Design the cover over the air filter of a 26 cc two-stroke that works in dusty fields. We need ten a year.

Heights count from the rim of the filter's base. The base has a round spigot of 67.9 mm, 3 mm high, inside a rim of 69.5 mm. The foam element stands on the spigot: 64 mm outside, 20 inside, 78 long when free. The cover should squeeze it by about a quarter, so that no air slips past its ends. An M4 stud on the axis reaches 68 mm up and must leave room for a lock nut.

The engine breathes through a 21 mm throat, and the cover must not choke it. All air has to enter through the foam. The only load is the nut's pull, plus engine vibration. The cover comes off often for cleaning.

Squeezed by 26%, the foam is 57.5 mm long. It starts 3 mm up, so the roof's inner face lies at 60.5 mm. The roof is 1.5 mm thick, and the nut bears on it at 62 mm, in a shallow dish that leaves 6 mm of stud.

The wall has a 68 mm bore, which slips over the spigot with 0.1 mm of play, and a 70 mm outside. That 1 mm is enough where only a nut pulls.

Air comes in through ten 8 mm holes on a 25.5 mm radius, right above the foam's ring. Together they have 503 mm², against 346 mm² in the throat.

A drawn cup would be lighter on material but needs a press tool, which ten a year can't repay. I turn it from solid 6061, drill the holes and anodise it, since it is handled and cleaned often.

The part in build123d (millimetres):

```python
"""Filter can. The rim of the filter's base lies at z = 28, so heights over the rim are z - 28."""

from math import cos, radians, sin
from build123d import *

CLEAR = {2.5: 2.9, 3: 3.4, 4: 4.5, 5: 5.5}
FILTER_SEAT = 28
FILTER_TOP = 92
FILTER_LID = 3.5
FILTER_DISH = (61, 2)
FILTER_HOLE = 8
FILTER_CAN = [(68, FILTER_SEAT, 0.3), (70, FILTER_SEAT, 0.2), (70, FILTER_TOP - 5), (68.5, FILTER_TOP - 1.5), (64, FILTER_TOP), (FILTER_DISH[0], FILTER_TOP),
              (FILTER_DISH[0], FILTER_TOP - FILTER_DISH[1]), (0, FILTER_TOP - FILTER_DISH[1]), (0, FILTER_TOP - FILTER_LID), (68, FILTER_TOP - FILTER_LID, 2)]
Z = Vector(0, 0, 1)
UP = (Align.CENTER, Align.CENTER, Align.MIN)
CUT = Mode.SUBTRACT


def at(point, way=Z, across=None):
    """A place at point, its z along way and its x along across."""
    return Location(Plane(origin=Vector(point), x_dir=across, z_dir=Vector(way)))


def polar(radius, angle, z=0):
    return Vector(radius * cos(radians(angle)), radius * sin(radians(angle)), z)


def contour(profile):
    """A turned profile's corners (diameter, z, chamfer) as points (radius, z)."""
    ring, points = [Vector(p[0] / 2, p[1]) for p in profile], []
    for k, corner in enumerate(profile):
        sides = (ring[k - 1], ring[(k + 1) % len(ring)]) if len(corner) > 2 else ()
        points += [ring[k] + (side - ring[k]).normalized() * corner[2] for side in sides] or [ring[k]]
    return [(p.X, p.Y) for p in points]


def outline(points, plane=Plane.XY, radius=0):
    if sum(a[0] * b[1] - b[0] * a[1] for a, b in zip(points, [*points[1:], points[0]])) < 0:
        points = points[::-1]
    with BuildSketch(plane) as sketch:
        Polygon(*points, align=None)
        if radius:
            fillet(sketch.vertices(), radius)
    return sketch.sketch


def turn(profile, mode=Mode.ADD):
    revolve(outline(contour(profile), Plane.XZ), Axis.Z, mode=mode)


def drill(points, way, d, depth):
    with Locations(*[at(p, way) for p in points]):
        Cylinder(d / 2, depth, align=UP, mode=CUT)


with BuildPart() as can:
    turn(FILTER_CAN)
    drill([Z * FILTER_TOP], -Z, CLEAR[4], FILTER_LID)
    drill([polar(25.5, a, FILTER_TOP) for a in range(0, 360, 36)], -Z, FILTER_HOLE, FILTER_LID)

result = can.part
```
